One of two halves that form a toy thumb's base; the other mirrors it beyond the seam, z 0, but takes this half's link pin in a 3 mm socket, z −1.8 to −4.5, and two ST2.2 × 9.5 screws in 1.7 pilots. Datum: knuckle axis; x to the tip, y to the thumb's back; mm.

- Thumb shell: eye 4.75, z 6.3 to 12.4.
- Link, 3 thick, with a 3.25 eye: x 5.5, y 0.
- Joint piece: eye at (−43, 10.5), 19 across, to z 8.2, with a 45° seat from radius 5.7 at z 0.6 to 7.6. Its play must be taken up. A recess, 2.5 deep in its face, 7.7 to 10.7 from its centre, is to stop the spread; allow a 30° lug centred on +x.
- Water cylinder: pivot (−40, 30), head to z 8.2, blind 4.25 eye 6 deep; thrust 72 N on both halves together.
- Click leaf: bore 4.2 at (−23.5, 10.1), to z 7.5; its tail presses forward at (−18, 1).
- Tube guide: 2 mm peg at (−51, 30.7), shoulder at z 8.5.

100,000 a year.

Everything here turns about parallel axes, so the half is a plate with all its pins pointing one way, plus the knuckle pin outside. That draws straight from a two-part mould. ABS is stiff enough.

The plate is 2 mm thick with its inner face at z 8.5, just clear of the joint piece and the cylinder. Toward the knuckle it steps in to a nose 6 mm from the seam, so that the thumb's shell fits over it. The neck between them runs down to the seam, joins the other half there, and backs the leaf's tail.

A 15 mm hub ends in a 45° cone that stops 0.2 mm short of the seam. Two screws through the hub pull both cones into the eye's seats and remove the play. The cylinder's 4 mm pin takes 36 N at 2.3 mm from its root, 13 MPa. A 30° lug beside the hub meets the ends of the recess. A ribbed socket grips the tube guide's peg.

The model, in CadQuery:

```python
"""Thumb base upper."""

import math
import cadquery as cq

DRAFT = 1.0  # degrees, on walls deeper than SHALLOW; the pins have 0.6, the screws' clearance holes none
SHALLOW = 3.0
GAP = 0.3  # between faces that pass each other
CRUSH, SNUG = 0.2, 0.02  # a pressed peg is this much larger than its socket's ribs, and than its wall
PIN, SMALL_PIN = 4.0, 3.0
CLEAR = 2.5
HEAD_ROOM = 4.7
HEAD_SEAT = 4.8  # from a digit's seam to its screw's head
NOSE_HALF = 6.0
KNUCKLE_PIN = 4.4
END_PLAY = 0.15
LINK = 3.0  # thickness
PIVOT = (-43, 10.5)
THUMB_SLAVE = (-40, 30)
GUIDE_AT = (-51, 30.7)
PIVOT_HUB = 15
PIVOT_EYE = 19
BASE_IN = 8.5
PIVOT_CONE, PIVOT_GAP, PIVOT_LUG = 5.1, 0.2, 15  # the 45 degree cones' radius at the seam, where each hub stops short
PAWL_EYE = (-23.5, 10.1)
PAWL_HALF = 7.5
BASE_SCREWS = [(-39.8, 12.1), (-46.2, 8.9)]
THUMB_NOSE_PIN = (5.5, 0)


def polar(radius, angle, origin=(0, 0)):
    return origin[0] + radius * math.cos(math.radians(angle)), origin[1] + radius * math.sin(math.radians(angle))


def outline(corners, z):
    """A closed wire at height z through corners (x, y) or (x, y, radius)."""
    points, bends = [cq.Vector(c[0], c[1], z) for c in corners], []
    for k, (point, corner) in enumerate(zip(points, corners)):
        if len(corner) == 2:
            bends.append((point, None, point))
            continue
        a, b = (points[k - 1] - point).normalized(), (points[(k + 1) % len(points)] - point).normalized()
        half = a.getAngle(b) / 2
        reach = corner[2] / math.tan(half)
        middle = point + (a + b).normalized() * (corner[2] / math.sin(half) - corner[2])
        bends.append((point + a * reach, middle, point + b * reach))
    edges = []
    for (start, middle, end), following in zip(bends, bends[1:] + bends[:1]):
        if middle is not None:
            edges.append(cq.Edge.makeThreePointArc(start, middle, end))
        edges.append(cq.Edge.makeLine(end, following[0]))
    return cq.Wire.assembleEdges(edges)


def inset(corners, distance):
    """Clockwise corners, with every side moved inward by distance."""
    moved = []
    for k, (x, y, *radius) in enumerate(corners):
        before, after = corners[k - 1], corners[(k + 1) % len(corners)]
        a, b = math.dist(before[:2], (x, y)), math.dist((x, y), after[:2])
        ax, ay = (y - before[1]) / a, (before[0] - x) / a
        bx, by = (after[1] - y) / b, (x - after[0]) / b
        scale = distance / (1 + ax * bx + ay * by)
        moved.append((x + (ax + bx) * scale, y + (ay + by) * scale, *(r - distance for r in radius)))
    return moved


def post(centre, d, start, end, draft=DRAFT):
    """A round post that narrows from start to end by the draft, if it is deeper than SHALLOW."""
    length = abs(end - start)
    origin, direction = cq.Vector(*centre, start), cq.Vector(0, 0, math.copysign(1, end - start))
    if length > SHALLOW + 1e-6:
        return cq.Solid.makeCone(d / 2, d / 2 - length * math.tan(math.radians(draft)), length, origin, direction)
    return cq.Solid.makeCylinder(d / 2, length, origin, direction)


def socket(centre, d, height):
    """A socket for a pressed peg: its wall only just touches, and the peg crushes four fine ribs."""
    tool = cq.Workplane("XY").circle((d - SNUG) / 2).extrude(height)
    inner, outer = (d - CRUSH) / 2, d / 2 + 0.15
    rib = cq.Workplane("XY").polyline([(inner, -0.05), (outer, -0.3), (outer, 0.3), (inner, 0.05)]).close().extrude(height)
    for k in range(4):
        tool = tool.cut(rib.rotate((0, 0, 0), (0, 0, 1), 45 + 90 * k))
    return tool.translate((*centre, 0))


plan = [(-55.3, 32.6, 1.6), (-39.5, 35), (-35.2, 35, 2), (-21, 12), (-12, 4.4), (THUMB_NOSE_PIN[0] + 3, 3.6, 3),
        (THUMB_NOSE_PIN[0] + 3, -3.6, 3), (-22, -3), (-34, 0), (-46, 18)]
side = (
    cq.Workplane("XZ")
    .polyline([(-60, BASE_IN), (-60, BASE_IN + 2), (-21, BASE_IN + 2), (-14, NOSE_HALF), (12, NOSE_HALF), (12, LINK / 2 + GAP),
               (-11, LINK / 2 + GAP), (-11.1, 0), (-18, 0), (-18.3, BASE_IN - 2), (-21.5, BASE_IN)])
    .close()
    .extrude(50, both=True)
)
walls = cq.Solid.makeLoft([outline(plan, 0), outline(inset(plan, 12 * math.tan(math.radians(DRAFT))), 12)], True)
base = cq.Workplane(obj=walls).intersect(side)

base = base.cut(
    cq.Workplane("XY", origin=(0, 0, -0.1))
    .polyline([(-16.8, -1.6), (-12.6, -1.7), (-12.6, 3.2), (-16.8, 6.3)])
    .close()
    .extrude(4.4, taper=DRAFT)
)

base = base.union(post(PIVOT, 20.4, BASE_IN, BASE_IN + 3))
r = PIVOT_HUB / 2
hub = (
    cq.Workplane("XZ", origin=(*PIVOT, 0))
    .polyline([(0, PIVOT_GAP), (PIVOT_CONE + PIVOT_GAP, PIVOT_GAP), (r - 0.1, r - 0.1 - PIVOT_CONE), (r, BASE_IN), (0, BASE_IN)])
    .close()
    .revolve(360, (0, 0), (0, 1))
)
base = base.union(hub)
for a in (117, 297):
    base = base.cut(post(polar(3, a, PIVOT), 3.8, -0.1, BASE_IN))

for at in BASE_SCREWS:
    base = base.cut(post(at, HEAD_ROOM, BASE_IN + 3.1, HEAD_SEAT))
    base = base.cut(post(at, CLEAR, -1, 6, draft=0) if SHALLOW > 7 else cq.Solid.makeCylinder(CLEAR / 2, 7, cq.Vector(*at, -1)))
base = base.cut(
    cq.Workplane("XY", origin=(*polar(1.4, 27, BASE_SCREWS[0]), BASE_IN + 1.2))
    .slot2D(2.8 + HEAD_ROOM + 0.2, HEAD_ROOM + 0.2, 27)
    .extrude(1.9)
)

inner, outer = PIVOT_HUB / 2 - 0.5, PIVOT_EYE / 2
lug = (
    cq.Workplane("XY", origin=(*PIVOT, BASE_IN - 2.4))
    .moveTo(*polar(inner, -PIVOT_LUG))
    .lineTo(*polar(outer, -PIVOT_LUG))
    .threePointArc((outer, 0), polar(outer, PIVOT_LUG))
    .lineTo(*polar(inner, PIVOT_LUG))
    .threePointArc((inner, 0), polar(inner, -PIVOT_LUG))
    .close()
    .extrude(2.7)
)
base = base.union(lug)
base = base.cut(socket(GUIDE_AT, 2, 12))
base = base.union(post(THUMB_NOSE_PIN, SMALL_PIN, LINK / 2 + 1, -LINK / 2 - 2.2, draft=0.6))

base = base.union(post(PAWL_EYE, PIN + 1, BASE_IN + 0.5, PAWL_HALF + END_PLAY))
base = base.union(post(PAWL_EYE, PIN + 0.1, PAWL_HALF + 0.5, 0.5, draft=0.6))
base = base.union(post(THUMB_SLAVE, 7.6, BASE_IN + 1, BASE_IN + 3.2))
base = base.cut(post(THUMB_SLAVE, 4, BASE_IN + 3.3, BASE_IN + 1.6))
base = base.union(post(THUMB_SLAVE, PIN, BASE_IN + 0.5, 4.2, draft=0.6))
base = base.union(post((0, 0), KNUCKLE_PIN, NOSE_HALF - 0.5, 12, draft=0.6))

result = base
```
